- Four of these raise a heavy platform together, each under its own guided rod.
- Datum: the axis of a level 12 mm shaft, at the middle plane of the roller.
- The rod's roller is 16 mm in diameter and 5 mm wide. At rest its axis lies 21.4 mm straight above the datum.
- The shaft turns 45 degrees. At rest the cam must be 0.2 mm clear of the roller; at the end the roller must have risen 5.5 mm.
- Load: up to 150 N on one roller, at every use. The cam must not slip on the shaft.
- Room: 25 mm to the side that rises, 19 mm to the other, 28 mm above and 37 mm below the axis. Along the shaft, a wall stands 11.5 mm behind the datum.
- Indoors, lightly oiled. 480 a year.

An eccentric circle gives the rise and can be ground like a plain disc. It must climb 5.7 mm, the lift plus the clearance, in 45 degrees placed evenly about level. The throw is therefore 5.7 / (2 sin 22.5°) = 7.45 mm.

A 34 mm disc sweeps 24.4 mm to the side, within the 25 mm there. Its thin side still leaves 3.5 mm of metal round the bore. The track is 5 mm wide like the roller; 150 N press on it with about 450 MPa. Always the same short arc is used, so I mill the cam soft, case harden it and grind track and bore.

An 18 mm hub on one side takes a 4 mm cross pin, 7 mm from the track's middle. The hub ends at 11.3 mm, just short of the wall. A 0.5 mm fillet eases its root.

The part in OpenSCAD (millimetres):

```openscad
// Cam.

$fn = 96;
eps = 0.1;

shaft_d = 12;
platen_lift = 5.5;
lever_swing = 45;
cam_slack = 0.2;  // at rest the cam stands so far clear of its roller
cam_throw = (platen_lift + cam_slack) / 2 / sin(lever_swing / 2);
cam_centre = polar(cam_throw, 180 + lever_swing / 2);
cam_d = 34;
cam_w = 5;
cam_hub_d = 20;
cam_hub_y = 11.3;
cam_pin_y = 7;
cam_root = 0.5;
cross_pin = [4, 20];  // diameter, length

function polar(radius, angle) = [radius * cos(angle), radius * sin(angle)];

// The hub along z, with the fillet at its root on the face of the disc.
module hub() {
    r = cam_hub_d / 2 - 1;
    root_centre = [r + cam_root, cam_w / 2 + cam_root];
    steps = 12;

    rotate_extrude()
        polygon(concat(
            [[0, 0], [r + cam_root, 0]],
            [for (i = [0 : steps]) root_centre + polar(cam_root, 270 - 90 * i / steps)],
            [[r, cam_hub_y], [0, cam_hub_y]]
        ));
}

// The seat on the lift shaft, and its cross pin.
module pinned(y) {
    rotate([-90, 0, 0])
        translate([0, 0, -cam_w / 2 - eps])
            cylinder(d = shaft_d, h = cam_w / 2 + cam_hub_y + 2 * eps);
    translate([0, y, 0])
        cylinder(d = cross_pin[0], h = cross_pin[1], center = true);
}

module cam() {
    difference() {
        union() {
            translate([cam_centre[0], 0, cam_centre[1]])
                rotate([-90, 0, 0])
                    cylinder(d = cam_d, h = cam_w, center = true);
            rotate([-90, 0, 0])
                hub();
        }
        pinned(cam_pin_y);
    }
}

cam();
```
